An unmanned aeroplane with a single-cylinder engine carries its electronics in the nose on one removable tray. Positions are in mm from the tray's centre, y forward.

- Stands on four rubber mounts with M3 threads at (±55, ±67).
- Carries a power board of 128 × 66 mm centred at (0, −26), with M3 holes 4 mm in from its edges, on 5 mm spacers. Its underside needs air.
- Carries an autopilot of 82 × 50 mm at (−22, 36) and a modem of 32 × 50 mm at (46, 36), both on adhesive pads.
- Room in the pod: 150 mm wide, 160 mm long.
- Load: about 0.2 kg at 3.8 g, plus engine vibration.
- Yearly need: 60.

Three flat units and four mounts on fixed centres ask for a flat plate. The load is under 8 N, so stiffness and mass matter more than strength. I take 1.52 mm 5052 sheet, laser-cut to 140 × 150 mm with 8 mm corners. That leaves 8 mm from the mount holes' centres to the front and rear edges and fits the pod with 5 mm each side.

All eight holes are 3.4 mm, clearance for M3: four for the mounts, and four for the board at x = ±60, y = 3 and −55.

Under the board I cut a window of 100 × 56 mm. It lets air reach the underside and takes out about 23 g of some 85. Strips 20 mm wide remain at the sides, and the board's holes lie in solid metal. The front half stays whole, as the autopilot and modem need a surface to stick to.

The model, in CadQuery:

```python
"""Avionics tray."""

import cadquery as cq

ALU_THIN = 1.52
CLEAR = {2.2: 2.5, 3: 3.4, 4: 4.5, 5: 5.5, 8: 8.4}
TRAY = (140, 150)
TRAY_SCREWS = [(x, y) for x in (55, -55) for y in (-67, 67)]
POWER_BOARD = (128, 66)
POWER_Y = -26
BOARD_INSET = 4


def panel(x0, x1, y0, y1, radius):
    return (
        cq.Workplane("XY", origin=((x0 + x1) / 2, (y0 + y1) / 2, 0))
        .box(x1 - x0, y1 - y0, ALU_THIN)
        .edges("|Z")
        .fillet(radius)
    )


def board_holes(size):
    return [(x * (size[0] / 2 - BOARD_INSET), y * (size[1] / 2 - BOARD_INSET)) for x in (1, -1) for y in (1, -1)]


def make_avionics_tray():
    return (
        panel(-TRAY[0] / 2, TRAY[0] / 2, -TRAY[1] / 2, TRAY[1] / 2, 8)
        .faces(">Z")
        .workplane(origin=(0, 0, 0))
        .pushPoints(TRAY_SCREWS + [(x, y + POWER_Y) for x, y in board_holes(POWER_BOARD)])
        .hole(CLEAR[3])
        .cut(panel(-50, 50, POWER_Y - 30, POWER_Y + 26, 8))
    )


result = make_avionics_tray()
```
